Design the output shaft and last gear of a steering servo, which delivers 1.18 N m at stall, with 59 N across the horn about 16 mm above the gear's underside. From that underside, on the axis: a 9-tooth pinion of module 0.4, shift +0.45, drives it at 42 to 9 from 10.2 mm away, under a 12.9 mm wheel at z 5.6; a bearing of 10 mm outside diameter fills z 0 to 2.5 inside the gear, and one of 6 mm bore sits at z 7.5 to 10; a sealing ring of 1.2 mm cord and 5 mm bore lies above that. The top, at z 15.4, takes horns with the 25-tooth, 5.8 mm spline and an M3 screw; a potentiometer blade, 2.06 mm thick between y -1.5 and 0.56, rises from below to z 4.9; and a 2 mm stop pin stands at y 6.1. Yearly volume: 10,000.

Gear and shaft are one piece, so no joint has to carry the 1.18 N m. I turn it from 7075 bar, which is light.

The ratio fixes 42 teeth, with a shift of -0.45 to suit the pinion. A face of 5.3 mm leaves 0.3 under the wheel above. The tooth force is 1,180 / 8.4 = 140 N, or 220 MPa with a form factor of 0.3.

The underside is bored 9.994 mm for the lower bearing, and a 7 mm hub gives the upper one its shoulder. The slot for the blade is 2 mm wide, 0.06 less than the blade, which springs in without play. It lies 0.47 mm off centre, so the blade enters one way only.

The round groove for the sealing ring also lets the spline's broach run out. It is the weakest section, 5.1 mm across round the M3 thread, and sees 1,180 / 22.9 = 52 MPa in torsion. The stop pin's hole is 2.4 mm deep.

The model, in CadQuery:

```python
"""Output gear. z = 0 is the gear's underside; at neutral the stop pin stands on +y."""

from math import acos, cos, degrees, pi, radians, sin, tan
import cadquery as cq

MOUTH = 0.3  # lead-in of the lower bearing's seat and of the blade's slot

LAST_LASH = 0.03  # off its teeth
MODULE, TEETH, SHIFT, TIP_D, PRESSURE = 0.4, 42, -0.45, 17.2, 20


def inv(angle):
    return tan(angle) - angle


def polar(radius, angle):
    return (radius * cos(radians(angle)), radius * sin(radians(angle)))


OUT_Z, OUT_T = 15.2, 5.3
UPPER_BEARING_Z = 22.7
HUB_D = 7  # shoulder under the upper bearing
JOURNAL_D = 6.008  # m5 in the upper bearing
BEARING_SEAT_D = 9.994  # M7; it goes over the lower bearing with 70 N, a third of that bearing's static rating
SPLINE_TEETH, SPLINE_D, SPLINE_ROOT, SPLINE_LAND = 25, 5.8, 5.15, 0.1  # 25T servo spline
SPLINE_TOP, SPLINE_CHAMFER = 30.6, 0.5
GROOVE_D, GROOVE_Z, GROOVE_W, GROOVE_R = 5.1, 25.9, 1.4, 0.5  # holds the shaft ring, and lets the spline's broach run out
HORN_THREAD, HORN_THREAD_L, HORN_DRILL, HORN_DRILL_L, THREAD_MOUTH = 3, 6.5, 2.5, 8.5, 3.5
RELIEF_D, RELIEF_H = 8.8, 0.3  # clears the other ring of a bearing
SLOT_W, SLOT_L, SLOT_H, SLOT_Y = 2, 5.2, 2.3, -0.47  # off centre, so that the potentiometer's blade enters one way only
STOP_PIN_D = 2
STOP_PIN_IN = 2.4
STOP_PIN_R = 6.1
BEARING_W = 2.5


def teeth():
    """Section of an involute gear, with a tooth on +x."""
    alpha, pitch = radians(PRESSURE), MODULE * TEETH / 2
    base, root, tip = pitch * cos(alpha), MODULE * (TEETH - 2.5 + 2 * SHIFT) / 2, TIP_D / 2
    thick = MODULE * (pi / 2 + 2 * SHIFT * tan(alpha)) - LAST_LASH
    half = lambda r: degrees(thick / (2 * pitch) + inv(alpha) - inv(acos(min(base / r, 1))))
    mid, step = (base + tip) / 2, 360 / TEETH
    section = cq.Workplane("XY").moveTo(*polar(root, -half(base)))
    for a in (k * step for k in range(TEETH)):
        section = (
            section.lineTo(*polar(base, a - half(base)))
            .threePointArc(polar(mid, a - half(mid)), polar(tip, a - half(tip)))
            .threePointArc(polar(tip, a), polar(tip, a + half(tip)))
            .threePointArc(polar(mid, a + half(mid)), polar(base, a + half(base)))
            .lineTo(*polar(root, a + half(base)))
            .threePointArc(polar(root, a + step / 2), polar(root, a + step - half(base)))
        )
    return section.close()


def serrations():
    """Corners of the spline's section, with a tooth on +x."""
    step, tip, root = 360 / SPLINE_TEETH, SPLINE_D / 2, SPLINE_ROOT / 2
    top, foot = degrees(SPLINE_LAND / 2 / tip), step / 2
    return [polar(r, k * step + a) for k in range(SPLINE_TEETH) for r, a in ((tip, -top), (tip, top), (root, foot))]


def turned(points):
    """Half section (radius, height) revolved about z."""
    return cq.Workplane("XZ").polyline(points).close().revolve(360, (0, 0), (0, 1))


seat, neck, top = (z - OUT_Z for z in (UPPER_BEARING_Z, GROOVE_Z, SPLINE_TOP))
tip, roof = SPLINE_D / 2, BEARING_W + RELIEF_H

spline = (
    cq.Workplane("XY", origin=(0, 0, neck))
    .polyline(serrations())
    .close()
    .extrude(top - neck)
    .intersect(turned([(0, neck), (tip + 0.1, neck), (tip + 0.1, top - SPLINE_CHAMFER - 0.1), (tip - SPLINE_CHAMFER, top), (0, top)]))
)

r = JOURNAL_D / 2
shaft = turned([(0, OUT_T), (HUB_D / 2, OUT_T), (HUB_D / 2, seat), (r, seat), (r, neck), (0, neck)])

groove = (
    cq.Workplane("XZ")
    .pushPoints([(GROOVE_D / 2 + GROOVE_R, neck)])
    .slot2D(GROOVE_W, 2 * GROOVE_R, 90)
    .revolve(360, (0, 0), (0, 1))
)

r = BEARING_SEAT_D / 2
bearing = turned([(0, 0), (r + MOUTH, 0), (r, MOUTH), (r, BEARING_W), (RELIEF_D / 2, BEARING_W), (RELIEF_D / 2, roof), (0, roof)])

slot = cq.Workplane("XY", origin=(0, SLOT_Y, roof)).slot2D(SLOT_L, SLOT_W).extrude(SLOT_H)
stop_pin = cq.Workplane("XY", origin=(0, STOP_PIN_R, OUT_T)).circle(STOP_PIN_D / 2).extrude(-STOP_PIN_IN)

gear = (
    teeth()
    .extrude(OUT_T)
    .union(shaft)
    .union(spline)
    .cut(groove)
    .cut(bearing)
    .cut(slot)
    .edges(cq.selectors.BoxSelector((-3, -3, roof - 0.1), (3, 3, roof + 0.1), boundingbox=True))
    .chamfer(MOUTH)
    .faces(">Z")
    .workplane(origin=(0, 0, top))
    .cskHole(HORN_THREAD, THREAD_MOUTH, 90, HORN_THREAD_L)
    .faces(">Z")
    .workplane(origin=(0, 0, top))
    .hole(HORN_DRILL, HORN_DRILL_L)
    .cut(stop_pin)
)

result = gear
```
